Where a servo's lead leaves the case, something has to close the opening against dust and save the lead from the edge.

- Lead: flat, three cores of Ø1.3 mm at 1.35 mm pitch, so 4.0 × 1.3 mm.
- Opening: a notch 5.6 mm wide and 2.8 mm deep in a 1.65 mm plastic wall. The notch is open on one side until the neighbouring case layer closes it. That layer's edge is 0.8 mm thick, flush with the outside; behind it lies a recess 1.1 mm deep.
- The lead is bent to and fro as the robot moves, and customers will tug it.
- Outside, an arm's web swings past 15.1 mm from the wall; the lead needs most of that to turn aside.
- It is put on the lead before the plug and the soldering.
- Indoors, 0 to 40 °C; 20,000 a year.

It has to seal, grip and flex, so it is moulded in soft TPE.

The neck fills the notch's 5.6 mm width but is 3.2 mm high against 2.8. Closing the case squeezes it by 0.4 mm onto the lead, but only along the outer 0.8 mm of the wall; behind that the neck can rise into the recess. The slot is 3.8 × 1.1 mm, 0.2 mm under the lead both ways, so it grips even before that.

A flange of 7.2 × 4 mm outside and a keeper 8 mm wide inside trap it on the wall; the neck between them is 1.7 mm long for the 1.65 mm wall. A tapered sleeve carries on to 5.5 mm from the case and spreads the lead's bend. That leaves 9.6 mm to the passing web. The mould parts along the lead, and a slide forms the slot.

The model, in FreeCAD:

```python
"""Grommet. Z = 0 is the outside of the case, and the lead runs along Z. Closing the case squeezes its neck onto the lead."""

import math

import FreeCAD as App
import Part
from FreeCAD import Vector

PLAY = 0.05
REAR_WALL = 1.65
CORE_PITCH = 1.35
GROMMET_FLANGE, GROMMET_SLEEVE, GROMMET_OUT, GROMMET_BLEND = (7.2, 4, 1.3), (6.2, 3.2), 5.5, 0.3
GROMMET_NECK, GROMMET_KEEPER, GROMMET_SQUEEZE, LEAD_SLOT = (5.6, 2.8), (8, 1), 0.4, 1.1


def rounded_rectangle(width, height, radius, z):
    x, y = width / 2 - radius, height / 2 - radius
    corners = [(x, y, 0), (-x, y, 90), (-x, -y, 180), (x, -y, 270)]
    arcs = [
        Part.Arc(Part.Circle(Vector(cx, cy, z), Vector(0, 0, 1), radius), math.radians(a), math.radians(a + 90))
        for cx, cy, a in corners
    ]
    edges = []
    for arc, following in zip(arcs, arcs[1:] + arcs[:1]):
        edges.append(arc.toShape())
        edges.append(Part.LineSegment(arc.EndPoint, following.StartPoint).toShape())
    return Part.Wire(edges)


def fillet_top(shape, radius):
    top = shape.BoundBox.ZMax
    return shape.makeFillet(radius, [e for e in shape.Edges if e.CenterOfMass.z > top - 0.01])


width, height, flange = GROMMET_FLANGE
grommet = Part.Face(rounded_rectangle(width, height, 0.4, 0)).extrude(Vector(0, 0, flange))
grommet = fillet_top(grommet, GROMMET_BLEND)

inset = (GROMMET_OUT - flange) * math.tan(math.radians(3))
sleeve = Part.makeLoft(
    [
        rounded_rectangle(*GROMMET_SLEEVE, 0.5, flange),
        rounded_rectangle(GROMMET_SLEEVE[0] - 2 * inset, GROMMET_SLEEVE[1] - 2 * inset, 0.5 - inset, GROMMET_OUT),
    ],
    True,
    True,
)
sleeve = fillet_top(sleeve, GROMMET_BLEND / 2)

neck_width, neck_height = GROMMET_NECK[0], GROMMET_NECK[1] + GROMMET_SQUEEZE
neck = Part.makeBox(
    neck_width, neck_height, REAR_WALL + PLAY, Vector(-neck_width / 2, -neck_height / 2, -REAR_WALL - PLAY)
)

keeper = Part.Face(rounded_rectangle(GROMMET_KEEPER[0], GROMMET_NECK[1], 0.4, -REAR_WALL - PLAY))
keeper = keeper.extrude(Vector(0, 0, -GROMMET_KEEPER[1]))

x, r, z = CORE_PITCH, LEAD_SLOT / 2, -GROMMET_OUT
slot = Part.Wire([
    Part.LineSegment(Vector(-x, -r, z), Vector(x, -r, z)).toShape(),
    Part.Arc(Vector(x, -r, z), Vector(x + r, 0, z), Vector(x, r, z)).toShape(),
    Part.LineSegment(Vector(x, r, z), Vector(-x, r, z)).toShape(),
    Part.Arc(Vector(-x, r, z), Vector(-x - r, 0, z), Vector(-x, -r, z)).toShape(),
])
slot = Part.Face(slot).extrude(Vector(0, 0, 2 * GROMMET_OUT))

grommet = grommet.multiFuse([sleeve, neck, keeper]).removeSplitter()
result = grommet.cut(slot).removeSplitter()
Part.show(result)
```
